The low front end of a robot's base needs a cover that also holds its charging contacts and distance sensors. Heights are from the floor, x from the centre line, depth back from the cover's front face.

- Two copper charging pads, 38 x 20 x 9.5 mm, centred at heights 74 and 124, face forward and stand 1 mm proud. Each has M4 threads in its back at x = ±10 and a lead at x = 0. The dock presses each with 40 N.
- Four M18 ultrasonic heads at x = ±64, heights 74 and 116, each aimed 22° inward.
- A steel channel behind has outer sides at x = ±90 and M4 nuts at depth 67, heights 60 and 84.
- Stay between 30 and 143 high: safety scanners look across just above.
- It is knocked by feet and mopped.
- 40 a year.

Angled sensor seats, pad pockets and side ears in one piece would need a mould with slides. At 40 a year, PA12 printed from powder makes them without any tool, and it takes kicks without cracking.

The shell has 3 mm walls. It is 100 high and 26 deep, 208 wide at the foot and 252 at the top, and its top edge at 140 stays under the scanners' view. Two scoops sink into the face, with their floors turned 22°, so the two heads in each sit square to its floor, in 18.3 mm holes.

Each pad drops into a pocket with 0.4 play all round. The pocket is 8.5 deep, which leaves the pad 1 proud, and 4 mm of wall behind it takes the dock's 40 N. A 10 mm wide window lets the lead reach the pad's back.

Ears 8 mm thick run back outside the channel to its four nuts, so the screws go in from the sides. The panel is smoothed and painted for mopping.

The part in CadQuery (millimetres):

```python
"""Front panel."""

import math
import cadquery as cq

THICK_PLATE = 9.53


def tan(degrees):
    return math.tan(math.radians(degrees))


def cos(degrees):
    return math.cos(math.radians(degrees))


def sin(degrees):
    return math.sin(math.radians(degrees))


WALL = 3  # printed PA12
SCAN_SLOT_Z = 140
CLEARANCE_Z = 40
ARCH_Z = 130
PANEL_X, PANEL_FOOT_X, PANEL_DEPTH = 126, 104, 26
PANEL_EAR_T, PANEL_EAR_Y, PANEL_SCREW_ZS = 8, 67, (60, 84)  # its ears are screwed to the keel's sides
PAD_W, PAD_H, PAD_T, PAD_ZS, PAD_SCREW_X = 38, 20, THICK_PLATE, (74, 124), 10  # charging pads
PAD_WINDOW = 10
SONAR_X = 64
SONAR_ZS = (74, 116)
SONAR_D = 18
SONAR_TOE = 22
SCOOP_X = (40, 88)
SCOOP_Z = (54, 136)
KEEL_X = 90
PANEL_SCREWS = [(PANEL_EAR_Y, z) for z in PANEL_SCREW_ZS]


def sonar_plane():
    """The facet of a scoop in an end panel: the heads look inward, across each other."""
    return cq.Plane(
        origin=(SONAR_X, (SCOOP_X[1] - SONAR_X) * tan(SONAR_TOE), 0),
        xDir=(0, 0, 1),
        normal=(-sin(SONAR_TOE), -cos(SONAR_TOE), 0),
    )


def scoops(grow):
    """The two wedges of the scoops, grown by a wall."""
    inner, outer = SCOOP_X[0] - grow, SCOOP_X[1] + grow / sin(SONAR_TOE)
    return (
        cq.Workplane("XY", origin=(0, 0, SCOOP_Z[0] - grow))
        .polyline([(inner, 0), (outer, 0), (inner, (outer - inner) * tan(SONAR_TOE))])
        .close()
        .extrude(SCOOP_Z[1] - SCOOP_Z[0] + 2 * grow)
        .mirror("YZ", union=True)
    )


def end_panel():
    """The low panel between the casters, with two scoops for the ultrasonic heads. Its face is y = 0."""
    pan = (
        cq.Workplane("XZ")
        .polyline([
            (PANEL_FOOT_X, CLEARANCE_Z),
            (PANEL_X, SCAN_SLOT_Z),
            (-PANEL_X, SCAN_SLOT_Z),
            (-PANEL_FOOT_X, CLEARANCE_Z),
        ])
        .close()
        .extrude(-PANEL_DEPTH)
        .edges("|Y").edges("<Z").fillet(12)
        .edges("|Y").edges(">Z").fillet(6)
        .faces(">Y").shell(-WALL)
        .faces("<Y").edges().fillet(2)
    )
    low, high, tip = PANEL_SCREW_ZS[0] - 10, PANEL_SCREW_ZS[1] + 10, PANEL_EAR_Y + 9
    ears = (
        cq.Workplane("YZ", origin=(KEEL_X, 0, 0))
        .polyline([
            (WALL, CLEARANCE_Z + WALL),
            (PANEL_DEPTH, CLEARANCE_Z + WALL),
            (tip, low),
            (tip, high),
            (WALL, ARCH_Z),
        ])
        .close()
        .extrude(PANEL_EAR_T)
        .edges("|X").edges(">Y").fillet(5)
        .mirror("YZ", union=True)
    )
    sonars = (
        cq.Workplane(sonar_plane())
        .pushPoints([(z, 0) for z in SONAR_ZS])
        .circle(SONAR_D / 2 + 0.15)
        .extrude(-4 * WALL)
        .mirror("YZ", union=True)
    )
    ear_holes = (
        cq.Workplane("YZ")
        .pushPoints(PANEL_SCREWS)
        .circle(4.8 / 2)
        .extrude(KEEL_X + PANEL_EAR_T, both=True)
    )
    return pan.union(ears).union(scoops(WALL)).cut(scoops(0)).cut(sonars).cut(ear_holes)


def pad_blocks(width, height, radius, depth):
    """Blocks with round corners at both charging pads, from the face of the panel to the rear."""
    return (
        cq.Workplane("XZ")
        .pushPoints([(0, z) for z in PAD_ZS])
        .rect(width, height)
        .extrude(-depth)
        .edges("|Y").fillet(radius)
    )


PAD_SCREWS = [(x, z) for z in PAD_ZS for x in (PAD_SCREW_X, -PAD_SCREW_X)]

pad_holes = (
    cq.Workplane("XZ", origin=(0, PAD_T + WALL, 0))
    .pushPoints(PAD_SCREWS)
    .circle(4.8 / 2)
    .extrude(2 * WALL)
)

panel = (
    end_panel()
    .union(pad_blocks(PAD_W + 7, PAD_H + 7, 5, PAD_T + WALL))
    .cut(pad_blocks(PAD_W + 0.8, PAD_H + 0.8, 3, PAD_T - 1))
    .cut(pad_blocks(PAD_WINDOW, PAD_H, 3, PAD_T + WALL))
    .cut(pad_holes)
)

result = panel
```
